Grease from a robot joint's gear must not reach the motor behind it. A bought shaft seal, 30 × 42 × 7, does the sealing; this piece holds it in the housing.

Zero is the housing's shoulder that the gear unit seats on; plus is toward the motor.
- The housing has a step, Ø88.6, from 0 to +2.
- The gear's flange covers the shoulder from Ø87.8 outward, and must seat on the shoulder alone.
- Inside that, the gear is an open cup, free to Ø62 on the minus side; its web lies at -1.
- The motor's windings begin at +3.
- The Ø30 shaft turns at 3,030 rpm.
- The only loads are the seal's friction and its pressing in.
- 15,000 a year.

Between the shoulder and the windings there are only 3 mm, too little for a 7 mm seal. So the carrier is a hat: a thin flange in the housing's step, and a hub that reaches 6.5 mm back into the gear's hollow cup. The hub is Ø46 and stays 8 mm clear of the cup.

The flange is Ø88.69, a light press of 0.09 mm, which centres the seal on the shaft and closes the outside. It starts 0.2 mm behind the shoulder, so the gear seats on the housing alone, yet its edge keeps the carrier from walking out. The back ends at +2, 1 mm short of the windings.

The seal goes into a Ø42 bore against a 1 mm lip, whose Ø32 hole clears the shaft. All faces are round and the fits matter, so it is turned from 6061.

The part in OpenSCAD (millimetres):

```openscad
// Large seal carrier. The housing's shoulder, zero in the brief, lies at z = 41.5 here; plus z is toward the motor.

$fn = 180;

LEAD_IN = 0.5;
CARRIER_RIM = 1.8;
CARRIER_T = 2;
CARRIER_SUNK = 0.2;  // behind the housing's shoulder, so that the gear unit seats on the shoulder alone

pad = 7.5;
gear_length = 34;
stator_r = 42.5;
carrier_press = 0.045;
seal = [30, 42, 7];  // bore, outside diameter, width
shoulder = pad + gear_length;

// The seal carrier, outside and inside, from the end that reaches into the flexspline, whose brim traps it on its step.
hub = seal[1] / 2 + 2;
rim = stator_r + CARRIER_RIM + carrier_press;
low = shoulder - seal[2] + 0.5;
top = shoulder + CARRIER_T;

outside = [
    [hub - 0.3, low],
    [hub, low + 0.3],
    [hub, shoulder + CARRIER_SUNK],
    [rim, shoulder + CARRIER_SUNK],
    [rim, top - LEAD_IN],
    [rim - 0.2, top]
];
inside = [
    [seal[1] / 2 + 0.2, low],
    [seal[1] / 2, low + LEAD_IN],
    [seal[1] / 2, top - 1],
    [seal[0] / 2 + 1, top - 1],
    [seal[0] / 2 + 1, top]
];

function reversed(points) = [for (i = [len(points) - 1 : -1 : 0]) points[i]];

// The closed outline through points [radius, z], revolved about z.
module turned(points) {
    rotate_extrude()
        polygon(points);
}

turned(concat(outside, reversed(inside)));
```
